Two wafer cassettes stand side by side in a bath of HF or HCl at 15 to 40 °C. Design the false floor that they stand on. Filtered liquid enters below it and should rise gently and evenly between the wafers.

The space inside the bath is 542 mm long and 334 mm wide, with square upright corners. Heights are from the bath's floor. Six posts, 20 mm across and 40 mm high, carry the part: three rows 225 mm apart along the bath, two 192 mm apart across it, centred. Beside them a pipe sends 15 L/min sideways through twelve 4 mm holes, at about 1.7 m/s.

The liquid stands 258 mm high. A loaded cassette is 162 mm high, weighs at most 2 kg, measures 168 x 143 mm and needs 40 mm of liquid above it. The part must stay down by its own weight and lift out for cleaning, and no metal may touch the liquid. Twenty a year.

A loose plate that must stay on its posts has to be heavier than the liquid. Polypropylene, at 0.91 kg/L, would float; PVDF, at 1.78, sinks, and it stands both acids. The plate is routed from 6 mm sheet.

It measures 540 x 332 mm, 1 mm less than the bath on every side, so it lifts out freely. The gap round it opens 1750 mm², against 5100 mm² in the holes, so up to a quarter of the liquid slips past its edges.

The holes are 8 mm on a 40 mm grid, 13 by 8, which makes 104. Two lie over posts. The other 102 open 5100 mm², so 15 L/min rises through them at a mean of no more than 250 000 / 5100 = 49 mm/s, against 1.7 m/s in the jets below. The jets run across to the far wall, so the holes there pass more than the others; a trial with dyed water must still show whether the rise is even enough.

One cassette midway between posts bends the plate by 20 N x 225 / 4 = 1125 N·mm. Over the cassette's 143 mm, less four holes, that is 1125 / (111 x 6² / 6) = 1.7 MPa.

The top lies 46 mm above the floor, which leaves 258 − 46 − 162 = 50 mm of liquid over the wafers.

CAD program (CadQuery, mm):

```python
"""Left diffuser. z = 0 is its underside, 40 mm above the bath's floor."""

import cadquery as cq

THIN = 6
WALL = 10
LEFT_OPENING = (-757, -47, 498, 852)
LEFT_SPLIT = -604
DIFFUSER_HOLE = 8
DIFFUSER_PITCH = 40

_, u1, v0, v1 = LEFT_OPENING
w = u1 - (LEFT_SPLIT - WALL / 2) - 2 * (WALL + 1)
h = v1 - v0 - 2 * (WALL + 1)

result = (
    cq.Workplane("XY")
    .box(w, h, THIN, centered=(True, True, False))
    .edges("|Z")
    .fillet(THIN)
    .faces(">Z")
    .workplane(origin=(0, 0, THIN))
    .rarray(DIFFUSER_PITCH, DIFFUSER_PITCH, int(w / DIFFUSER_PITCH), int(h / DIFFUSER_PITCH))
    .hole(DIFFUSER_HOLE)
)
```
